Background: a small carved narwhal swims by bending at its hinges, and this piece sits between belly and head and bears both flippers. Sizes are in mm from the centre of the rear seam, x forwards, z up; the piece is 19 long between seams.

- Section about 21 wide and 22 high throughout.
- Behind: a tongue 3 thick turns on a 1.5 pin at x = 4.7, z = 3.7, through −1.5° to 15°. At rest the body turns up 10° at this seam. A leaf spring 1.5 wide rests its tip at x = 8.4, and needs a ledge there at z = 0.14.
- In front: hold a fixed tongue 3 thick, its long edges bevelled 0.5, z = 2.4 to 6.6, reaching 8 back. Its last 3.5 reaches down to z = 1.6, with a leaf's heel 0.3 thick beneath it; ahead of that the leaf needs room to bend. At rest the body turns up 9° at this seam, and the head swings through −1.5° to 7°.
- Flippers: 3 thick, root radius 4.5, centred at x = 11.5, z = −5, leaning 10° outwards. The near one points 11° backwards, the far one 28° forwards.
- Pins hidden from the near side. Indoors; 300 a year.

The flippers point different ways, so each gets its own seat. It is a flat-bottomed slot 9.2 mm wide with a round upper end, running out along that flipper. The floor lies 7 mm from the centre plane at the root's centre. The surface there is about 10 mm out, so a 3 mm flipper ends about flush and has a broad glue face.

The hinges sit mostly in the upper half of the piece, which keeps the cross pin clear of the seats. The mortises' depths are measured from the seams, since the end faces slope. The rear mortise is 3.2 mm wide and 8.9 mm deep, with a step in its floor as the spring's ledge. The front one is 3.1 mm wide and 8 mm deep, for glue. Only 2.1 mm of wood stands between them.

It is walnut, carved on end on the router for the body and mortises, then tilted each way for the seats. The pin's 1.4 mm hole is jig-drilled from the far side and stays blind.

The model, in CadQuery:

```python
"""Chest."""

from math import copysign, cos, pi, radians, sin, tan
import cadquery as cq

FIT = 0.1
FULLNESS = 2.3
ROWS = [(-2, 10.5, 11, -11), (6, 10.7, 11, -11.5), (13, 10.7, 11, -11.5), (21, 10.5, 11, -10.8)]
LENGTH = 19
SEAM = {"chest": (10, 0.4, 12, 0), "head": (9, 0.4, 4, 0)}
HINGE_Z = {"chest": 4.5, "head": 4.5}
MORTISE_TOP = 4.3  # over the pin
TONGUE_T = 3
TONGUE_R = 2.1
TONGUE_ROOT = 8
HINGE_X = 4
TONGUE_PLAY = 0.2
LEAF_T = 0.3
LEAF_L = 16.3
LEAF_HEEL = 3.5
LEAF_Z = -2.9
LEAF_ROOM = 0.4
LEAF_PRESS = 0.3  # how far the ledge lifts the leaf's tip from flat; the pin's play takes 0.1 of it
MORTISE_DEPTH, MORTISE_R, LEDGE_X, LEDGE_H = 8.9, 0.8, 7, 0.7
HINGE_HOLE = 1.4
HINGE_PIN_Y = -4.5  # y of its blind end
FLIPPER_R = 4.5
FLIPPER_SPLAY = 10
SEAT_RUN = 8
FLIPPER_AT, FLIPPER_SWING = (11.5, 7, -5), {-1: -11, 1: 28}  # near and far


def section(x, half, top, bottom):
    """A full oval across the animal."""
    power = lambda v: copysign(abs(v) ** (2 / FULLNESS), v)
    turns = [2 * pi * k / 16 - pi / 2 for k in range(16)]
    points = [
        cq.Vector(
            x,
            half * power(round(cos(t), 9)),
            (top + bottom) / 2 + (top - bottom) / 2 * power(round(sin(t), 9)),
        )
        for t in turns
    ]
    edge = cq.Edge.makeSpline(points, periodic=True, parameters=[float(k) for k in range(17)])
    return cq.Wire.assembleEdges([edge])


def turned(x, z, angle):
    """A point (x, z) of the side view, turned about the Y axis."""
    a = radians(angle)
    return x * cos(a) + z * sin(a), z * cos(a) - x * sin(a)


def seam_face(name, side, reach=20):
    """Top, ridge and bottom (x, z) of a face at the seam behind that piece, from the seam; side 1 is the piece ahead, -1 the one behind."""
    kink, gap, top, bottom = SEAM[name]
    corners = [
        (gap / 2 + reach * tan(radians(wedge / 2)), HINGE_Z[name] + up * reach)
        for wedge, up in ((top, 1), (0, 0), (bottom, -1))
    ]
    return [turned(side * x, z, side * kink / 2) for x, z in corners]


LEAF_BACK = -HINGE_X - TONGUE_ROOT  # from the pin


def mortise(width, low, high, end, mouth):
    return (
        cq.Workplane("YZ", origin=(end, 0, (low + high) / 2))
        .rect(width, high - low)
        .extrude(mouth - end)
        .edges("|X")
        .fillet(MORTISE_R)
    )


def flipper_seat(side):
    """The floor of a flipper's seat, z outward; side -1 is the near flank."""
    x, y, z = FLIPPER_AT
    return cq.Location((x, side * y, z), (1, 0, 0), side * (FLIPPER_SPLAY - 90)) * cq.Location(
        (0, 0, 0), (0, 0, 1), 90 + side * 90 - side * FLIPPER_SWING[side]
    )


def flipper_recess(side):
    return (
        cq.Workplane(cq.Plane(flipper_seat(side)))
        .center(0, -SEAT_RUN / 2)
        .slot2D(SEAT_RUN + 2 * FLIPPER_R + 2 * FIT, 2 * FLIPPER_R + 2 * FIT, 90)
        .extrude(SEAT_RUN)
    )


# The outside of the piece, between its bevelled faces
rear = seam_face("chest", 1)
front = [(LENGTH + x, z) for x, z in seam_face("head", -1)]
room = cq.Workplane("XZ").polyline(rear + front[::-1]).close().extrude(20, both=True)
chest = cq.Workplane(obj=cq.Solid.makeLoft([section(*row) for row in ROWS])).intersect(room)

# The mortise in the rear face: the deeper level's floor is the leaf's ledge
kink = SEAM["chest"][0]
pin_x, pin_z = turned(HINGE_X, HINGE_Z["chest"], kink)  # the pin lies straight ahead of the piece behind
tip_z = turned(LEAF_BACK + LEAF_L, LEAF_Z - LEAF_T, kink)[1]
ledge, top = pin_z + tip_z + LEAF_PRESS, pin_z + MORTISE_TOP
for low, end in ((ledge - LEDGE_H, LEDGE_X), (ledge, MORTISE_DEPTH)):
    chest = chest.cut(mortise(TONGUE_T + TONGUE_PLAY, low, top, end, -2))

# The mortise in the front face: the deeper level grips the leaf's heel
low = HINGE_Z["head"] + LEAF_Z - LEAF_T - FIT / 2
top = HINGE_Z["head"] + TONGUE_R + FIT / 2
for drop, heel in ((LEAF_ROOM, LEAF_HEEL), (0, 0)):
    chest = chest.cut(
        mortise(TONGUE_T + FIT, low - drop, top, LENGTH - TONGUE_ROOT + heel, LENGTH + 2)
    )

# The cross pin's hole
chest = chest.cut(
    cq.Workplane("XZ", origin=(pin_x, HINGE_PIN_Y, pin_z)).circle(HINGE_HOLE / 2).extrude(-20)
)

for side in (-1, 1):
    chest = chest.cut(flipper_recess(side))

result = chest
```
